This is the body of a sealed servo motor, 414 mm long between two end shields, each with a 176.94 mm pilot 9 mm long and four M8 screws at (±79, ±55) from the axis. Measured from the front face, it holds a steel stator of 176 ±0.06 mm from 74 to 224 mm against 72 N m at up to 100 °C, takes M8 lifting eyes with 20 mm collars on two corners of one side, at 61 and 299 mm, and has a cable outlet on top at 350 mm: four M4 on a 22 mm square round a grommet for a 16 mm hole in a 2 mm wall. Four M12 cap screws with 24 mm washers must enter from behind the 192 mm square flange, on a 215 mm circle at its corners; some 300 W leaves through still air, and 1,500 are needed a year.

Everything but the seats and holes can share one section, so I extrude it in 6063-T6, which also conducts heat well. Corners cut back to 63.5 mm from the centre lines, with a 20 mm root radius, let an 18 mm screw head pass; a 26 mm relief at the front clears the washers. The screw channels come out at 6.8 mm, the core size of M8, and need only tapping.

Six grooves on each face add cooling surface. Those nearest the middle are 6 mm deep instead of 10, which leaves 9.7 mm of wall behind them.

The stator's seat is finished to 175.72 mm, 0.28 tight. Aluminium outgrows steel by 0.16 mm up to 100 °C, so 0.12 remains, and 0.06 on the smallest stator, which still holds over ten times the 72 N m. The extruded 174 mm bore behind the seat is the stator's stop, and a 176.3 mm bore in front lets the stack in freely. Each eye has a 21 mm spot face, so its whole collar bears. The eyes' holes run through into the bore, so their threads are set in anaerobic sealant and the eyes stay in.

The part in build123d (millimetres):

```python
"""Housing, along z from its front face at z = 0, with y up. Sizes that end in _X, and the eyes' x, are measured from the flange's mounting face, 16 mm ahead of that."""

import math
from build123d import *

LEAD_IN = 0.8
SQUARE = 192
FLANGE_T = 16
BODY_X = 430
HOUSING_L = BODY_X - FLANGE_T
NOTCH_AT, NOTCH_R, EDGE_R = 63.5, 20, 1  # the head of an M12 cap screw passes along the whole corner, and a lifting eye turns in it
GROOVES_AT, GROOVE_W = (38, 48.5, 57.5), 4.5  # the first rib is the widest
GROOVE_DEPTHS = (6, 10, 10)  # the first lies nearest the bore, and leaves a full wall round the stator
EXTRUDED_BORE, CHANNEL_D = 174, 6.8  # the bore keeps stock for the stator's seat; the screw channels have the core size of M8
SEAT_D, SEAT_L = 177, 11  # for the shields' pilots
RELIEF_D, RELIEF_CONE, BAY_L = 176.3, 3, 140  # the stator's way in from the front, and the rear bay for the wiring and the optional brake
GROMMET_HOLE = 16
GROMMET_D = 21
GROMMET_SINK = 6.2
TIE_AT = (79, 55)  # shield screws
TIE_D = 8
TIE_THREAD = 22
BOLT_RELIEF_D, BOLT_RELIEF_L = 26, 5  # room for the ISO 7089 washers of the M12 fixing bolts
EYES = ((77, 135, 0), (315, 225, 15))  # x, angle round the body, turn of the ring
EYE_SEAT, EYE_SEAT_D = 98, 21  # the whole collar bears on its spot face
EYE_D = 8
EYE_COLLAR = 20
BOLT_CIRCLE = 215
SHEET_T, SHEET_COUNT = 0.5, 300
STACK_X, STACK_L = 90, SHEET_T * SHEET_COUNT  # it begins just behind the front eye's shank
STATOR_OD = 176
STATOR_GRIP = 0.28  # shrunk in with the housing at 150 C; at middle sizes 0.12 is left at 100 C, and 0.06 at 130 C, which holds 1400 N m; the smallest stator has no grip left at 130 C
ANGLE_X = 366
FOOT_PATTERN = 22
FOOT_SCREW = 4
FOOT_SCREW_L = 16
UP = (Align.CENTER, Align.CENTER, Align.MIN)
DOWN = (Align.CENTER, Align.CENTER, Align.MAX)


def polar(r, angle):
    return r * math.cos(math.radians(angle)), r * math.sin(math.radians(angle))


def circle_of(d, count, start=0):
    return [polar(d / 2, start + k * 360 / count) for k in range(count)]


def corners(a, b):
    return [(a, b), (-a, b), (-a, -b), (a, -b)]


def half_section(points):
    """The section of a round piece through (diameter, z) points."""
    with BuildSketch(Plane.XZ) as section:
        Polygon(*[(d / 2, z) for d, z in points], align=None)
    return section.sketch


def at_level(z, spots):
    return [(x, y, z) for x, y in spots]


TIES = corners(*TIE_AT)
SPARE_LUGS = corners(*TIE_AT[::-1])
BOLTS = circle_of(BOLT_CIRCLE, 4, 45)
FOOT_SCREWS = corners(FOOT_PATTERN / 2, FOOT_PATTERN / 2)


def eye_plane(x, angle):
    """The seat of a lifting eye on the housing."""
    return Plane((*polar(EYE_SEAT, angle), x - FLANGE_T), (*polar(1, angle + 90), 0), (*polar(1, angle), 0))


def housing_profile():
    with BuildSketch() as profile:
        Rectangle(SQUARE, SQUARE)
        with Locations(*corners(SQUARE / 2, SQUARE / 2)):
            RectangleRounded(SQUARE - 2 * NOTCH_AT, SQUARE - 2 * NOTCH_AT, NOTCH_R, mode=Mode.SUBTRACT)
        for at, depth in zip(GROOVES_AT, GROOVE_DEPTHS):
            with PolarLocations(SQUARE / 2, 4), Locations((0, at), (0, -at)):
                SlotOverall(2 * depth, GROOVE_W, mode=Mode.SUBTRACT)
        fillet([v for v in profile.vertices() if max(abs(v.X), abs(v.Y)) > SQUARE / 2 - 0.01], EDGE_R)
        Circle(EXTRUDED_BORE / 2, mode=Mode.SUBTRACT)
        with Locations(*TIES, *SPARE_LUGS):
            Circle(CHANNEL_D / 2, mode=Mode.SUBTRACT)
    return profile.sketch


def housing_end(rear):
    """(diameter, depth) of a shield's seat. At the front the stator's way in, its seat and its stop follow; at the rear, the bay."""
    seat = [(SEAT_D + 2 * LEAD_IN, 0), (SEAT_D, 2 * LEAD_IN), (SEAT_D, SEAT_L), (RELIEF_D, SEAT_L + 1)]
    if rear:
        return seat + [(RELIEF_D, BAY_L), (EXTRUDED_BORE, BAY_L + RELIEF_CONE)]
    bore, start = STATOR_OD - STATOR_GRIP, STACK_X - FLANGE_T
    return seat + [(RELIEF_D, start - RELIEF_CONE), (bore, start), (bore, start + STACK_L)]


with BuildPart() as housing:
    extrude(housing_profile(), amount=HOUSING_L)
    for end, way in ((0, 1), (HOUSING_L, -1)):
        seat = housing_end(rear=way < 0)
        revolve(half_section([(d, end + way * z) for d, z in [(0, 0), *seat, (0, seat[-1][1])]]), Axis.Z, mode=Mode.SUBTRACT)
        with Locations(*at_level(end, TIES)):
            Cylinder(TIE_D / 2, 2 * TIE_THREAD, mode=Mode.SUBTRACT)
    with Locations(*at_level(0, BOLTS)):
        Cylinder(BOLT_RELIEF_D / 2, BOLT_RELIEF_L, align=UP, mode=Mode.SUBTRACT)
    for x, angle, _ in EYES:
        with Locations(eye_plane(x, angle)):
            Cylinder(EYE_SEAT_D / 2, EYE_COLLAR, align=UP, mode=Mode.SUBTRACT)
            Cylinder(EYE_D / 2, EYE_COLLAR, align=DOWN, mode=Mode.SUBTRACT)
    with Locations(Plane((0, SQUARE / 2, ANGLE_X - FLANGE_T), (1, 0, 0), (0, 1, 0))):
        CounterBoreHole(GROMMET_HOLE / 2, GROMMET_D / 2 + 1, GROMMET_SINK, GROMMET_HOLE)
        with Locations(*FOOT_SCREWS):
            Hole(FOOT_SCREW / 2, FOOT_SCREW_L)

result = housing.part
```
